Design the end block that holds the idler pulley of a belt slide. x runs from the beam's centre line, y from the pulley axis (at x = -3.5), z from mid-height. The beam is 45 mm square and ends at y = 23.5.

- **Spindle, dropped in from above:** 30 mm bearing at z 10.1 to 19.1, 22 mm bearing at z -19 to -12, pulley 29.6 mm across.
- **Belt, 15 mm wide:** leaves toward the beam at x 7.4 to 11.2 and -18.2 to -14.4.
- **Beam:** M4 at (17.75, ±17.5) and (-17.75, -17.5), 4 mm dowels at (0, ±11.5).
- **Beam-side face:** M4 stop at (16.3, 0), M3 buffers at (16.3, ±8.6).
- **Outer end:** 3 mm cap, x -22.5 to 30, 24 mm high, with a pad beyond x = 21 and M3 screws at (17.25, ±6.5).
- **Top:** a motor mount must fit here too, with M4 at x -11, y ±19 and x 10.5, y ±16.5.

Belt pull reaches 1,020 N with the motor at this end, and the buffers push back with up to 925 N. 1,000 a year.

The outline, with its side channel for the cap's pad, is constant along the block. It is extruded in 6063-T6, cut to 47 mm, milled, bored and anodised.

Both bearing seats are bored from above on one axis. The lower bearing stands on a 3.5 mm thick ledge with a 19 mm hole, through which the spindle can be pushed out again. A circlip groove above the upper bearing leaves 0.1 mm of end play.

The pulley's pocket is milled from the outer end and stops 7.5 mm short of the beam. That wall takes the dowels. The stop and the buffers screw into the solid metal beside the pocket. Two windows, 6.2 x 20 mm, let the belt through.

The belt pulls the block against the beam, and the three screws hold it there against the buffers' blows. Their heads are sunk in the outer end. The wall between the lower bearing and the nearest screw hole is only 1 mm.

The part in build123d (millimetres):

```python
"""Idler pulley block."""

from build123d import *

SIDE = 45  # the extrusion's square section
BLOCK_L = 47
AXIS_X = -3.5  # both pulley axes
HALF = SIDE / 2  # also the height of the top face above the belt's middle, which is at z = 0
LEAD_IN = 0.3  # at the mouth of holes and bores
REAM_STOCK, REAM_SHORT = 0.2, 0.6  # a reamer's pilot hole is this much narrower, and deeper
PITCH = {2.5: 0.45, 3: 0.5, 4: 0.7, 5: 0.8, 6: 1.0}  # metric coarse threads
CLEAR = {2.5: 2.7, 3: 3.4, 4: 4.5, 5: 5.5, 6: 6.2}  # their clearance holes; only M4's is used here
BEARING_D = 30
LOWER_D = 22
LOWER_W = 7
LOWER_Z, LEDGE_D = -12, 19  # its inner face, and the hole in the ledge that it stands on
LEDGE_Z = LOWER_Z - LOWER_W
CLIP_GROOVE_D, CLIP_GROOVE_W, CLIP_EDGE = 31.4, 1.3, 2.1  # DIN 472 groove
CLIP_Z = HALF - CLIP_EDGE - CLIP_GROOVE_W  # the clip's inner face, from the block's middle; the groove leaves the spindle 0.1 of end play
PORT_X = 17.75
PORT_Z = 17.5
PORTS = [(PORT_X, PORT_Z), (PORT_X, -PORT_Z), (-PORT_X, -PORT_Z)]  # outside the pulley and its bearings
DOWELS = [(0, -11.5), (0, 11.5)]
DOWEL_D = 4
DOWEL_L = 10
DOWEL_GRIP = 0.02
DIE_R = 0.5  # least radius of an extruded corner
LIP_X, LIP_DROP, BLOCK_CHAMFER = 30, 1.7, 1
BAY_X, BAY_H = 21, 24  # the channel between the two lips
POCKET_X, POCKET_H, POCKET_R, POCKET_WALL = (-20.5, 13.5), 23, 5, 7.5  # round the pulley
WINDOWS, WINDOW_H, WINDOW_R = [(-19.4, -13.2), (6.2, 12.4)], 20, 2.5  # for the two runs: 1 clear of a belt that runs against a flange
BLOCK_SINK_D, BLOCK_SINK = 7.5, 4.5  # for the heads of its three screws, in the outer end
MOUNT_HOLES = [(x, side * y) for x, y in ((-11, 19), (10.5, 16.5)) for side in (-1, 1)]  # M4
MOUNT_THREAD = 8.5
CAP_T = 3
CAP_SCREWS, CAP_THREAD = [(17.25, -6.5), (17.25, 6.5)], 8.5  # M3
BUFFER_X = 16.3
BUFFER_Z = 8.6
BUFFER_THREAD = 7.5
HARD_STOP_THREAD = 8.5
UP = (Align.CENTER, Align.CENTER, Align.MIN)
DOWN = (Align.CENTER, Align.CENTER, Align.MAX)


def clear_hole(d, depth):
    """A plain hole with its lead-in, at the open locations."""
    Cylinder(d / 2, depth, align=DOWN, mode=Mode.SUBTRACT)
    Cone(d / 2, d / 2 + LEAD_IN, LEAD_IN, align=DOWN, mode=Mode.SUBTRACT)


def core_depth(size, thread):
    """A blind tapped hole is drilled three pitches deeper than its thread."""
    return thread + 3 * PITCH[size]


def tapped_hole(size, thread):
    clear_hole(size, thread)
    Hole((size - PITCH[size]) / 2, core_depth(size, thread))


def reamed_hole(d, depth):
    """Blind: a dowel stops on the ledge that the reamer leaves."""
    clear_hole(d, depth)
    Hole((d - REAM_STOCK) / 2, depth + REAM_SHORT)


def on_face(at, way):
    """A place on a face whose outward normal is way."""
    return Location(Plane(origin=at, z_dir=way))


def block_section():
    with BuildSketch() as section:
        with BuildLine():
            Polyline((-HALF, 0), (-HALF, HALF - BLOCK_CHAMFER), (BLOCK_CHAMFER - HALF, HALF), (HALF, HALF), (LIP_X, HALF - LIP_DROP),
                     (LIP_X, BAY_H / 2), (BAY_X, BAY_H / 2), (BAY_X, 0))
            mirror(about=Plane.XZ)
        make_face()
        fillet(section.vertices().group_by(Axis.X)[-1], DIE_R)
    return section.sketch


def make_pulley_block():
    """The drive end's. The pulley axis is at y = 0, the extrusion at -y; the belt's pull presses it home."""
    end = BLOCK_L / 2
    with BuildPart() as block:
        extrude(Plane.XZ * block_section(), end, both=True)
        with BuildSketch(Plane.XZ.offset(-end)):  # the cap's rebate
            Rectangle(2 * LIP_X, BAY_H)
        extrude(amount=CAP_T, mode=Mode.SUBTRACT)
        with BuildSketch(Plane.XZ.offset(-end)):  # the pulley's pocket
            with Locations((sum(POCKET_X) / 2, 0)):
                RectangleRounded(POCKET_X[1] - POCKET_X[0], POCKET_H, POCKET_R)
        extrude(amount=BLOCK_L - POCKET_WALL, mode=Mode.SUBTRACT)
        with BuildSketch(Plane.XZ.offset(end)):
            for x0, x1 in WINDOWS:
                with Locations(((x0 + x1) / 2, 0)):
                    RectangleRounded(x1 - x0, WINDOW_H, WINDOW_R)
        extrude(amount=-POCKET_WALL, mode=Mode.SUBTRACT)
        with Locations(*[on_face((x, end, z), (0, 1, 0)) for x, z in PORTS]):
            clear_hole(BLOCK_SINK_D, BLOCK_SINK)
            Hole(CLEAR[4] / 2)
        with Locations(*[on_face((x, -end, z), (0, -1, 0)) for x, z in DOWELS]):
            reamed_hole(DOWEL_D - DOWEL_GRIP, DOWEL_L / 2)
        with Locations(on_face((BUFFER_X, -end, 0), (0, -1, 0))):
            tapped_hole(4, HARD_STOP_THREAD)
        with Locations(*[on_face((BUFFER_X, -end, z), (0, -1, 0)) for z in (-BUFFER_Z, BUFFER_Z)]):
            tapped_hole(3, BUFFER_THREAD)
        with Locations(*[on_face((x, end - CAP_T, z), (0, 1, 0)) for x, z in CAP_SCREWS]):
            tapped_hole(3, CAP_THREAD)
        with Locations((AXIS_X, 0, HALF)):  # upper bearing seat, 30 H7
            clear_hole(BEARING_D, HALF)
        with Locations((AXIS_X, 0, CLIP_Z)):  # DIN 472 groove
            Cylinder(CLIP_GROOVE_D / 2, CLIP_GROOVE_W, align=UP, mode=Mode.SUBTRACT)
        with Locations((AXIS_X, 0, -POCKET_H / 2)):  # lower bearing seat, 22 H7; the spindle is pushed out through the hole in its ledge
            clear_hole(LOWER_D, -POCKET_H / 2 - LEDGE_Z)
            Hole(LEDGE_D / 2)
        with Locations(*[(x, y, HALF) for x, y in MOUNT_HOLES]):
            tapped_hole(4, MOUNT_THREAD)
    return block.part


drive_end = make_pulley_block()
with BuildPart() as block:
    mirror(drive_end, about=Plane.XZ)

result = block.part
```
